Behind the propeller of an underwater thruster, this piece closes the hub with a smooth tail and keeps the propeller on its shaft. The propeller is nylon, 70 mm long, with a 64 mm hub and a 26 mm hole in its end face. Inside it, 8 mm below that face, lies the end of a stainless driving hub with a 20 mm bore; the shaft stops 1 mm further in and has an M8 thread. Thrust is 660 N in either direction at 1,500 rpm, and the torque goes through a key elsewhere. The nylon must not be squeezed, since it would creep and the screw would loosen. 36 are needed a year, for sea water.

The clamping force has to go into steel, so a spigot 25.8 mm in diameter and 8.4 mm long reaches through the nylon and bears on the driving hub. The shoulder around it covers the propeller's end and takes the 660 N when the thrust pulls the propeller toward the tail, as nothing else keeps it from sliding off the driving hub. The nylon around the spigot is 8 mm thick, and a spigot of just that length isn't enough: if the nylon comes out 0.2 mm thicker, as it well may, the screw squeezes it before the spigot reaches the steel. The further 0.4 mm prevents that, and gives the propeller about 0.4 mm of end play, or 0.2 mm with the thicker nylon. As the shaft stops 1 mm short, the screw clamps the hub and doesn't bottom on the shaft.

The outside keeps the hub's 64 mm for 10 mm, then falls in one long arc to 22 mm over the next 120 mm, so the flow closes behind the hub gradually.

A single M8 screw lies on the axis. A 14 mm hole from the tip lets its 13 mm head in and ends at a web 14 mm thick, so a 35 mm screw suffices instead of one through the whole length. It holds 11.6 mm of thread in the shaft.

All of it is round about one axis, so it is turned and drilled from aluminium rod, then hard anodised against the sea.

The model, in CadQuery:

```python
"""Spinner."""

import cadquery as cq

CLEAR = {3: 3.4, 4: 4.5, 5: 5.5, 6: 6.6, 8: 9, 10: 11, 12: 13.5, 20: 20.5}
LEAD = 0.5  # lead-in chamfer

PROP_HUB = 64
PROP_L = 70
HUB_L = 62
PROP_PLAY = 0.4  # the propeller's end play, for nylon that comes out too thick
SPINNER_L, SPINNER_WEB, SPINNER_SPIGOT, SPINNER_SPIGOT_D = 130, 14, PROP_L - HUB_L + PROP_PLAY, 26

# its spigot clamps the steel hub, so the nylon isn't squeezed
piece = (
    cq.Workplane("XZ")
    .moveTo(0, -SPINNER_L)
    .lineTo(22 / 2, -SPINNER_L)
    .radiusArc((PROP_HUB / 2, -10), -350)
    .lineTo(PROP_HUB / 2, 0)
    .lineTo((SPINNER_SPIGOT_D - 0.2) / 2, 0)
    .lineTo((SPINNER_SPIGOT_D - 0.2) / 2, SPINNER_SPIGOT - LEAD)
    .lineTo((SPINNER_SPIGOT_D - 1.2) / 2, SPINNER_SPIGOT)
    .lineTo(0, SPINNER_SPIGOT)
    .close()
    .revolve(360, (0, 0), (0, 1))
)

holes = (
    cq.Workplane("XY", origin=(0, 0, -SPINNER_L))
    .circle(14 / 2)
    .extrude(SPINNER_L - SPINNER_WEB)
    .union(
        cq.Workplane("XY", origin=(0, 0, SPINNER_SPIGOT))
        .circle(CLEAR[8] / 2)
        .extrude(-(SPINNER_WEB + SPINNER_SPIGOT))
    )
)

result = piece.cut(holes)
```
